The hips of a standing exhibit figure join its pedestal to its waist. They are seen from all sides indoors, behind glass. Heights count from the deck, x and y from the figure's axis, y to the back.
- Pedestal below: x ±111, y −122 to 62, corner radius 78, top at 86. It offers screw bosses at x ±84, y −88 and 28.
- Waist band above: x ±118, y −140 to 62, corner radius 32, underside at 164, with two 6 mm dowels reaching 8 mm down at x ±107, y −30.
- A round boss, 98 across and centred at height 180, sits on the band's front face and must stay free.
- A 38 mm square post and a lamp lead pass up the middle. The hips are lowered over the post's welded head plate, 80 mm across x and 42 mm across y.
- The torso shells rest here, up to 10 kg.
- The arms' bases leave x ±225.
- The look: flared sides, a flat ledge at the waist, an apron hiding the pedestal's top.
- Two a year.

Two a year with a freely curved skin calls for printing, not a mould. The hips are PETG, printed upright on their hem, with support under the floor, the flared sides and the roof, then filled and painted.

The wall is 4.5 mm at the flanks only. The room inside ends at y −130 and 52, so the front is up to nearly 40 mm thick and the back up to 34 mm; sparse infill keeps them light. A 6 mm floor rests on the pedestal and takes its four screws. The apron reaches down to height 47 and clears the pedestal by 0.5 mm all round, which hides the joint.

On top, a recess with 0.3 mm of play receives the waist band. Its weight goes into a 5 mm roof around a large opening. The dowel holes are 6.6 mm, enough to centre the torso and still let it drop on.

The front skin stands ahead of the band's face, so a pointed notch from height 115 upward makes room for the boss. The floor's opening, 92 x 74 mm, passes post and lead. Crest edges are rounded by 3.5 mm, and an arched hollow shapes the apron's front. The hollow's floor starts at y −127, which leaves the hem 4.5 mm thick in the middle of the front. A start at −124 would leave only 1.5 mm, a weak edge to print on and to sand.

CAD program (build123d, mm):

```python
"""Hips."""

import math
from itertools import accumulate
from build123d import *

CLEAR = {3: 3.4, 4: 4.5, 5: 5.5, 6: 6.6, 8: 9}  # ISO 273 clearance holes
DOWEL_DEPTH = 8
UP = (Align.CENTER, Align.CENTER, Align.MIN)
CUT = Mode.SUBTRACT
CENTRE = [(0, 0)]


def grid(xs, ys):
    return [(x, y) for x in xs for y in ys]


def both(value, about=0):
    return about - value, about + value


def rod(diameter, low, high, at=CENTRE, plane=Plane.XY, mode=Mode.ADD):
    """Round bosses from low to high along the plane's normal."""
    with Locations(*[plane.location * Pos(x, y, low) for x, y in at]):
        Cylinder(diameter / 2, high - low, align=UP, mode=mode)


def bore(diameter, low, high, at=CENTRE, plane=Plane.XY):
    rod(diameter, low, high, at, plane, CUT)


def block(xs, ys, zs, mode=Mode.ADD):
    with Locations((min(xs), min(ys), min(zs))):
        Box(abs(xs[1] - xs[0]), abs(ys[1] - ys[0]), abs(zs[1] - zs[0]), align=Align.MIN, mode=mode)


def layer(sketch, low, high, plane=Plane.XY, mode=Mode.ADD, taper=0):
    """Extrudes a sketch from low to high along the plane's normal."""
    extrude(sketch.moved(plane.offset(low).location), amount=high - low, dir=plane.z_dir, taper=taper, mode=mode)


def outline(points, radius=0):
    """A closed sketch; a third number in a point rounds that corner."""
    with BuildSketch(mode=Mode.PRIVATE) as shape:
        with BuildLine():
            Polyline(*[p[:2] for p in points], close=True)
        make_face()
        for p in points:
            if r := (p[2] if len(p) > 2 else radius):
                fillet(shape.vertices().sort_by_distance((*p[:2], 0))[0], r)
    return shape.sketch


def rounded_box(xs, ys, radius):
    return outline([(xs[0], ys[0]), (xs[1], ys[0]), (xs[1], ys[1]), (xs[0], ys[1])], radius)


def path(*stops):
    """A closed sketch through the stops; a pair of points is an arc through the first to the second."""
    with BuildSketch(mode=Mode.PRIVATE) as shape:
        with BuildLine():
            here = stops[0]
            for stop in stops[1:]:
                if isinstance(stop[0], tuple):
                    ThreePointArc(here, *stop)
                    here = stop[1]
                else:
                    Line(here, stop)
                    here = stop
            if math.dist(here, stops[0]) > 1e-6:
                Line(here, stops[0])
        make_face()
    return shape.sketch


FRONT = Plane.XZ  # sketch in x and z; the normal points to the visitors
SIDE = Plane.YZ  # sketch in y and z; the normal is x


def smooth(points, wall=0, pace=None):
    """A curve through the points, or a wall's thickness to their right; it runs at the pace of another row of points."""
    steps = [0, *accumulate(math.dist(a, b) for a, b in zip(pace or points, (pace or points)[1:]))]
    curve = Edge.make_spline(points, parameters=steps)
    if not wall:
        return curve
    ways = [curve.tangent_at(Vector(p)) for p in points]
    return Edge.make_spline([(x + wall * way.Y, y - wall * way.X) for (x, y), way in zip(points, ways)], parameters=steps)


def crowned(rows, half, wall=0):
    """A body across x. Each row holds a point of its side view on the middle plane, and the like point at half to either side."""
    middle, outer = (list(view) for view in zip(*rows))
    curves = [(x, smooth(view, wall, middle)) for x, view in ((-half, outer), (0, middle), (half, outer))]
    return Solid.make_loft([SIDE.offset(x) * Wire([curve, Edge.make_line(curve @ 1, curve @ 0)]) for x, curve in curves])


PEDESTAL_X, PEDESTAL_Y, PEDESTAL_R, PEDESTAL_H = both(111), (-122, 62), 78, 86
HIP_SCREWS = grid(both(84), (-88, 28))
POST_WAY_X, POST_WAY_Y = both(46), (-30, 44)  # room for the post and the lamp lead
HIP_SPAN, HIP_HEM, HIP_EDGE, HIP_WALL = 190, 47, 3.5, 4.5
HIP_ROWS = [((84, 200), (20, 200)), ((86, 150), (22, 150)), ((83, 100), (20, 100)), ((68, 45), (14, 45)), ((-30, 0), (-28, 5)),
            ((-126, 42), (-80, 42)), ((-149, 72), (-98, 72)), ((-165, 110), (-110, 110)), ((-173, 155), (-115, 155)), ((-172, 200), (-113, 200))]
HIP_OUTLINE = ((70, HIP_HEM), (128, 68), (166, 104), (169, 148), (128, 172), (58, 165))
HIP_SCALLOP_R, HIP_SCALLOP = 170, ((-127, HIP_HEM), (-160, 96))  # an arched hollow in the apron: its radius, and the line of its floor, which leaves the hem 4.5 thick
BAND_SEAT = 164
BAND_X, BAND_Y, BAND_R = both(118), (-140, 62), 32
BAND_PINS = grid(both(107), [-30])
BOSS_NOTCH = ((0, 115), (36, 135), (62, 172))  # a pointed arch, hanging under the boss


def hip_form(depth):
    hem, under, side, shoulder, crest, ledge = HIP_OUTLINE
    with BuildSketch(mode=Mode.PRIVATE) as across:
        add(path((0, hem[1]), hem, (under, side), (shoulder, crest), ledge, (0, ledge[1])))
        mirror(about=Plane.YZ)
        if depth:
            offset(amount=-depth)
    with BuildPart(mode=Mode.PRIVATE) as form:
        add(crowned(HIP_ROWS, HIP_SPAN, depth))
        layer(across.sketch, -120, 200, FRONT, Mode.INTERSECT)
    return form.part


band = offset(rounded_box(BAND_X, BAND_Y, BAND_R), 0.3, mode=Mode.PRIVATE)
tip, (x, z), (top_x, top_z) = BOSS_NOTCH
low, high = (Vector(0, *p) for p in HIP_SCALLOP)
with BuildPart() as room:
    add(hip_form(HIP_WALL))
    block(both(200), (-130, 52), (PEDESTAL_H + 6, BAND_SEAT - 5), Mode.INTERSECT)
with BuildPart() as hips:
    add(hip_form(0))
    fillet(hips.faces().filter_by(GeomType.BSPLINE).edges().filter_by(lambda e: (e @ 0.5).Z > low.Z + 1), HIP_EDGE)
    bore(2 * HIP_SCALLOP_R, -20, 80, [(0, HIP_SCALLOP_R)], Plane(low, (-1, 0, 0), high - low))
    add(room.part, mode=CUT)
    layer(offset(rounded_box(PEDESTAL_X, PEDESTAL_Y, PEDESTAL_R), 0.5, mode=Mode.PRIVATE), 0, PEDESTAL_H, mode=CUT)
    layer(band, BAND_SEAT, 200, mode=CUT)
    layer(path((-top_x, top_z), ((-x, z), tip), ((x, z), (top_x, top_z))), -BAND_Y[0], 180, FRONT, CUT)
    layer(rounded_box(both(96), (-106, 44), 14), BAND_SEAT - 6, BAND_SEAT, mode=CUT)
    layer(rounded_box(POST_WAY_X, POST_WAY_Y, 8), PEDESTAL_H, PEDESTAL_H + 7, mode=CUT)
    bore(4.6, PEDESTAL_H, PEDESTAL_H + 7, HIP_SCREWS)
    bore(CLEAR[6], BAND_SEAT - DOWEL_DEPTH - 2, BAND_SEAT, BAND_PINS)

result = hips.part
```
